Nozzles on this pressure-washer coupler are released by pulling back a sleeve; that sleeve is the job. Lengths run from the socket's mouth.

It slides on a 17.5 mm cylinder, which steps up to 18 mm at about 10.5 mm; the sleeve stops there after 3.7 mm of pull. Six 4 mm balls sit at 5.8 mm. At rest their centres must stay within a radius of 6.8 mm; pulled, they must be free to move out to at least 7.81 mm. On release the sleeve has to push them back in.

A snap ring of 1.4 mm wire, centred on a radius of 9.05 mm at 2.7 mm, holds the sleeve at the front. A spring 20.4 mm in diameter, which swells slightly when squeezed, pushes forward at 6.8 mm from a 21.2 mm collar at 16.6 mm.

The nozzle pulls on the balls with 3.5 kN in all. Hands are wet and gloved. 20,000 a year.

One bore does three jobs. A 17.6 mm land from 4.5 to 6.8 mm holds the balls in. In front of it a 30° cone opens to 19.8 mm. When the sleeve is pulled, that wider bore lies over the balls and lets their centres out to 7.9 mm. Going forward, the cone is flat enough to push even dry balls in, and it comes to rest on the snap ring.

The land's rear face takes the spring, and its inner edge meets the socket's step at full pull. Behind it a 21.4 mm skirt leaves room for the spring's swell and covers the collar.

It is turned and bored from hollow brass C360 bar, which saves drilling out the middle. Two raised bands of 24 mm carry a diamond knurl for wet gloves, and the knurling tool can run out beside them. Between the bands the skirt is only 0.8 mm thick. The hard balls will bed into the brass land in time.

The model, in CadQuery:

```python
"""Sleeve."""

import math
import cadquery as cq

CAGE_D = 17.5
SEAT_D = 21.2
RING_WIRE = 1.4
RING_Z = 2.7
RING_SUNK = 0.4
RING_R = CAGE_D / 2 - RING_SUNK + RING_WIRE / 2
SLEEVE_D, BAND_D, SLEEVE_L, BAND_W = 23, 24, 16.8, 3.7
KNURL_TEETH, KNURL_DEPTH, KNURL_ANGLE = 48, 0.4, 30
LAND_D, LAND_END, FREE_D = CAGE_D + 0.1, 6.8, 19.8
CAM_ANGLE = 30  # flat enough to push dry balls in
SKIRT_D = SEAT_D + 0.2  # room for the spring's swell of 0.5 and its scatter


def tan(degrees):
    return math.tan(math.radians(degrees))


SLEEVE_OUT = [(BAND_D / 2 - 0.4, 0), (BAND_D / 2, 0.4), (BAND_D / 2, BAND_W - 0.3), (SLEEVE_D / 2, BAND_W + 0.3),
              (SLEEVE_D / 2, SLEEVE_L - BAND_W), (BAND_D / 2, SLEEVE_L - BAND_W), (BAND_D / 2, SLEEVE_L - 0.4), (BAND_D / 2 - 0.4, SLEEVE_L)]
LAND_START = RING_Z + RING_WIRE / 2 / math.sin(math.radians(CAM_ANGLE)) + (RING_R - LAND_D / 2) / tan(CAM_ANGLE)  # the cam rests on the snap ring
SLEEVE_CAM = [(FREE_D / 2 + 0.2, 0), (FREE_D / 2, 0.2), (FREE_D / 2, LAND_START - (FREE_D - LAND_D) / 2 / tan(CAM_ANGLE)), (LAND_D / 2, LAND_START)]
SLEEVE_SKIRT = [(SKIRT_D / 2 + 0.2, SLEEVE_L), (SKIRT_D / 2, SLEEVE_L - 0.2), (SKIRT_D / 2, LAND_END), (LAND_D / 2, LAND_END)]

sleeve = (
    cq.Workplane("XZ")
    .polyline(SLEEVE_OUT + SLEEVE_SKIRT + SLEEVE_CAM[::-1])
    .close()
    .revolve(360, (0, 0, 0), (0, 1, 0))
)
for hand in (-1, 1):  # diamond knurl on both bands
    groove = (
        cq.Workplane("XY")
        .box(1, 1, 1.6 * BAND_W, centered=(False, False, True))
        .rotate((0, 0, 0), (0, 0, 1), -45)
        .rotate((0, 0, 0), (1, 0, 0), hand * KNURL_ANGLE)
        .val()
    )
    for z in (BAND_W / 2, SLEEVE_L - BAND_W / 2):
        grooves = (
            cq.Workplane("XY", origin=(0, 0, z))
            .polarArray(BAND_D / 2 - KNURL_DEPTH, 0, 360, KNURL_TEETH)
            .eachpoint(lambda loc: groove.moved(loc), useLocalCoordinates=True)
        )
        sleeve = sleeve.cut(grooves)

result = sleeve
```
